A link in a small robot holds a rocking plate at the elbow parallel to the turret. It must keep two pivots exactly 140 mm apart.

- Lower pivot: a fixed M3 screw that does not turn. The rod swings on it through about 90 degrees. A flanged ball bearing is supplied: 3 x 8 x 3 mm, flange 9.2 across and 0.6 thick, pressed in from the inner side.
- Upper pivot: an M3 screw that turns in a bearing of the rocking plate. The rod is clamped on it between a 5 mm sleeve and a nut.
- The pull is 3.8 N at most, always in tension.
- Needed: 1,000 a year.

The pull is tiny, so the bearing and the sheet set the sizes. The rod is routed from 3 mm PVC, as thick as the bearing is wide.

Only the lower eye gets a bearing seat, 7.92 mm for a press fit, with a sunk rim for the flange. The upper eye is a plain 3.1 mm hole, since its screw already turns in the neighbour's bearing and a second one would do nothing. Both eyes have a radius of 6.4 mm, which leaves 1.7 mm round the flange and 2.4 round the seat.

The bar is 6.4 mm wide and runs 6.7 mm to one side of the line between the pivots. That offset adds bending: 3.8 N x 6.7 mm = 25 N mm, or 1.2 MPa, and direct tension adds 0.2. Both eyes are cut in one setting, so the router holds the 140 mm.

The part in build123d (millimetres):

```python
"""Lower rod."""

from functools import cache
from math import cos, radians, sin
from build123d import *

UPPER_ARM = 140
THIN = 3
THICK = 12
LEAD_IN = 0.3
PRESS = 0.08  # the bearing's seat is this much under size, which strains the PVC round it by 1%
M3_PIVOT = 3.1
PIVOT_BEARING = (3, 8, 3)  # MF83ZZ: bore, outside, width
RIM, RIM_PLAY = 0.6, 0.1  # height and width of the bearing's flange, which lies sunk in the rod, and the room round it
ROD_W = 6.4
ROD_END_R = 6.4
ROD_CRANK = 6.7


def polar(radius, angle, centre=(0, 0)):
    return (centre[0] + radius * cos(radians(angle)), centre[1] + radius * sin(radians(angle)))


DOWN = (Align.CENTER, Align.CENTER, Align.MAX)


def drill(diameter, *centres):
    """Through holes along z in the open part."""
    with Locations(*centres):
        Hole(diameter / 2)


def bore(diameter, z, *centres, depth=None, down=True):
    """Fitting holes with a lead-in, from the face at height z."""
    with Locations(*[Pos(x, y, z) * Rot(0 if down else 180, 0, 0) for x, y in centres]):
        Cylinder(diameter / 2, depth or THICK, align=DOWN, mode=Mode.SUBTRACT)
        Cone(diameter / 2, diameter / 2 + LEAD_IN, LEAD_IN, align=DOWN, mode=Mode.SUBTRACT)


def seat(bearing):
    return bearing[1] - PRESS


def rim_pocket(bearing):
    return bearing[1] + 2 * (RIM + RIM_PLAY)


def inlay(bearing, z, *centres):
    """Seats for flanged bearings that are pressed in flush with the face at height z."""
    down = z > 0
    floor = z - RIM if down else RIM
    with Locations(*[(x, y, z) for x, y in centres]):
        Cylinder(rim_pocket(bearing) / 2, 2 * RIM, mode=Mode.SUBTRACT)
    bore(seat(bearing), floor, *centres, down=down)


def rod(length, edge_a, edge_b, bearing=None):
    """A rod along x with round eyes; each edge is (angle at which it leaves the eye, x where it straightens, y)."""
    with BuildPart() as part:
        with BuildSketch():
            with BuildLine():
                for angle, x, y in (edge_a, edge_b):
                    FilletPolyline(polar(ROD_END_R, angle), (x, y), (length - x, y), polar(ROD_END_R, 180 - angle, (length, 0)), radius=15)
                ThreePointArc(polar(ROD_END_R, edge_a[0]), (-ROD_END_R, 0), polar(ROD_END_R, edge_b[0]))
                ThreePointArc(polar(ROD_END_R, 180 - edge_a[0], (length, 0)), (length + ROD_END_R, 0), polar(ROD_END_R, 180 - edge_b[0], (length, 0)))
            make_face()
        extrude(amount=THIN)
        drill(M3_PIVOT, (0, 0), (length, 0))
        if bearing:
            inlay(bearing, 0, (0, 0))
    return part.part


@cache
def make_lower_rod():
    return rod(UPPER_ARM, (56, 17, ROD_W / 2 - ROD_CRANK), (-103, 15, -ROD_W / 2 - ROD_CRANK), PIVOT_BEARING)


result = make_lower_rod()
```
